If the waist of our robot overruns, something has to stop it once, gently enough to save the reducer, and then be thrown away. There is one at each end of travel, 2,000 a year plus spares.

It sits on the end face of a steel block, which has one M4 thread, and its free end must stand 40 mm from that face. A steel tab meets it there 6° off square, and touches the edge nearer the waist's axis first. A steel pin on the turning waist passes 8 mm above the cup's axis, so until it folds the cup must stay under 16 mm in diameter. In normal use the drive may push against it with 12 kN, and it must not yield. In an overrun it has to absorb 580 J without exceeding about 30 kN, in at most 25 mm. It lives in a dry, closed space.

Rubber can't take 580 J in this space, but a steel tube that folds up can. The force then stays nearly level: 580 J at 28 kN needs 21 mm.

The cup is 14 mm outside with a 2 mm wall, a section of π × 12 × 2 = 75 mm². Spread evenly, the drive's 12 kN gives 159 MPa, below the 235 MPa yield of S235. Against a tab with flanks along the radius it isn't spread: the 6° leaves a gap of 14 × tan 6° = 1.5 mm at the far edge, and the near edge takes the push. That is 6 mm off the axis and adds 72 N m / 199 mm³ = 361 MPa, 520 MPa in all, so the cup would yield there. I've therefore asked the tab's designer to mill both flanks 6° off the radius, so that they stand out 1.5 mm more at the cup's outer edge than at its inner one. They then meet the cup flat, and the 159 MPa holds. Until the tab is drawn that way no cups should be made, for against flanks along the radius they'd yield in normal use. The pin meets such a tab a little earlier, which costs the waist half a degree of the 3° between its working range and the stop. In the 21 mm of an overrun the tab swings on by 12°, so the cup's outer edge folds 3 mm more than its inner one: under 23 mm, within the 25. The folding force of about 28 kN is an estimate, to be confirmed by crushing a few under a plate that swings as the tab does. I want this soft steel because it folds without tearing.

It is turned from bar, 40 mm long, and blackened. A 3 mm floor with a 4.5 mm hole lets one M4 hold it from inside, with the head out of the way at the bottom. That leaves 37 mm of tube to fold. Once the space is open, a used cup is changed with one screw. Until then the waist must not come round to it from the other side: the pin clears a new cup by 1 mm, and the folds can stand out further than that.

CAD program (CadQuery, mm):

```python
"""Stop cup."""

import cadquery as cq

CLEARANCE = {3: 3.4, 4: 4.5, 5: 5.5, 6: 6.6, 8: 9, 10: 11}

CUP = 14
CUP_WALL = 2
CUP_LENGTH = 40  # its free end is square, for a tab whose flanks meet it flat
CUP_FLOOR = 3

result = (
    cq.Workplane("XY")
    .circle(CUP / 2)
    .extrude(CUP_LENGTH)
    .edges("%CIRCLE")
    .chamfer(0.3)
    .faces(">Z")
    .workplane()
    .cboreHole(CLEARANCE[4], CUP - 2 * CUP_WALL, CUP_LENGTH - CUP_FLOOR)
)
```
